In a friction joint, a disc spring of 23 mm outside diameter presses with up to 1,520 N, and a washer has to pass that force on to a brake ring. The ring, 38.8 mm outside and 30.4 mm inside, is bonded into a recess of 39 mm. All lie on the axis of a 19.94 mm pivot, whose end has two flats 14 mm apart and reaches 3.5 mm past the ring's face. The washer must turn with the pivot, so that slip happens on the ring and not under the spring's screw, and must slide along it as the ring wears. Cleaning fluid can get in. Each cart has five such joints; 250 washers are needed a year.

A flat ring with a shaped opening is a laser-cut part. It is 304 stainless against cleaning fluid, and it is tumbled so that no burr scores the brake ring.

The opening follows the pivot with about 0.2 mm of play: 20.2 mm round, 14.2 mm across the flats. The spring's rim still lands on metal, 1.4 mm outside the round part. The outside is 38 mm, which covers nearly all of the brake ring and clears the recess by 0.5 mm all round.

The spring presses at 11.5 mm radius and the ring answers at about 17 mm, so the washer tries to dish. The hoop moment is 1,520 × 5.7/2π = 1,380 N mm. On a section 8.9 mm wide and 4 mm thick that would be about 58 MPa in a straight bar. In so wide a ring the stress gathers at the bore: 6 × 1,380/(4² × 10.1 × ln(19/10.1)) is about 81 MPa. At 2 mm thick it would be about 320 MPa, above the yield of 304.

The model, in OpenSCAD:

```openscad
// Thrust washer. It sits on the spigot's flats, so that the joint slips on the brake ring and never under the screw's head.

$fn = 96;

SPIGOT_D = 20;
FLATS = 14;
FLATS_PLAY = 0.2;
THRUST_D = 38;
THRUST_T = 4;

module opening() {
    intersection() {
        circle(d = SPIGOT_D + FLATS_PLAY);
        square([THRUST_D, FLATS + FLATS_PLAY], center = true);
    }
}

linear_extrude(THRUST_T)
    difference() {
        circle(d = THRUST_D);
        opening();
    }
```
